Beneath the turning arm of a camera head, the drives and bearings need closing off from dust and fingers. The closure fixes to the underside of a cast frame at z 63 mm, which has M3 threads at x -33, y ±33 and x 34, y ±45, measured from the pan axis. A fixed neck 49 mm across rises into it on that axis as far as z 62.3, with a thinner shaft above, and must never be touched as the arm turns. The arm's shell surrounds it with a round nose of radius 58.9 about the axis, whose sides open at 2.8° each toward +x as far as a seam at x 93.5. It carries no load but handling, and can be seen from below on a tripod. 2,000 a year are needed, for dry rooms.

With no load to carry, a flat sheet is enough. It is 1.5 mm 5052-H32 aluminium, laser-cut and anodised, with no bends and no tooling.

The outline follows the shell at a gap of about 0.5 mm: a nose of radius 58.4, sides opening at the same 2.8°, and a straight end at x 93.2, just short of the seam. That gap takes up the play between a moulded shell and a cast frame without leaving a wide slot for dust.

The central hole is 50.2 mm across and leaves 0.6 mm all round the neck. The bearings keep the arm on its axis far more closely than that, so a narrow gap can serve in dry rooms in place of a rubbing seal, which would add drag.

Four plain holes of 3.4 mm take the M3 screws.

The part in build123d (millimetres):

```python
"""Underside cover. Its lower face is drawn on z = 0, which lies at z 61.5 in place; its upper face bears on the frame."""

from math import cos, radians, sin, tan
from build123d import *

WALL = 2.5  # of the arm's shell
NECK_D = 49
TAPER = 2.8
SEAM_X = 93.5
ARCH_R = 66
UNDERSIDE_T = 1.5
UNDERSIDE_SCREWS = [(x, side * y) for x, y in ((-33, 33), (34, 45)) for side in (1, -1)]
CLEAR = {2.2: 2.6, 3: 3.4, 4: 4.5}  # clearance holes


def slope(angle):
    return tan(radians(angle))


def half_width(x):
    """Half the arm's outside width at x."""
    return ARCH_R - abs(x - SEAM_X) * slope(TAPER)


def nose(radius, centre, end):
    """A round nose whose sides open toward +x at the arm's taper."""
    touch = (centre - radius * sin(radians(TAPER)), radius * cos(radians(TAPER)))
    wide = touch[1] + (end - touch[0]) * slope(TAPER)
    with BuildSketch() as shape:
        with BuildLine():
            Polyline((touch[0], -touch[1]), (end, -wide), (end, wide), touch)
            ThreePointArc(touch, (centre - radius, 0), (touch[0], -touch[1]))
        make_face()
    return shape.sketch


NOSE_R = half_width(0) * cos(radians(TAPER))

with BuildPart() as cover:
    with BuildSketch():
        add(nose(NOSE_R - WALL - 0.5, 0, SEAM_X - 0.3))
        Circle(NECK_D / 2 + 0.6, mode=Mode.SUBTRACT)
        with Locations(*UNDERSIDE_SCREWS):
            Circle(CLEAR[3] / 2, mode=Mode.SUBTRACT)
    extrude(amount=UNDERSIDE_T)

result = cover.part
```
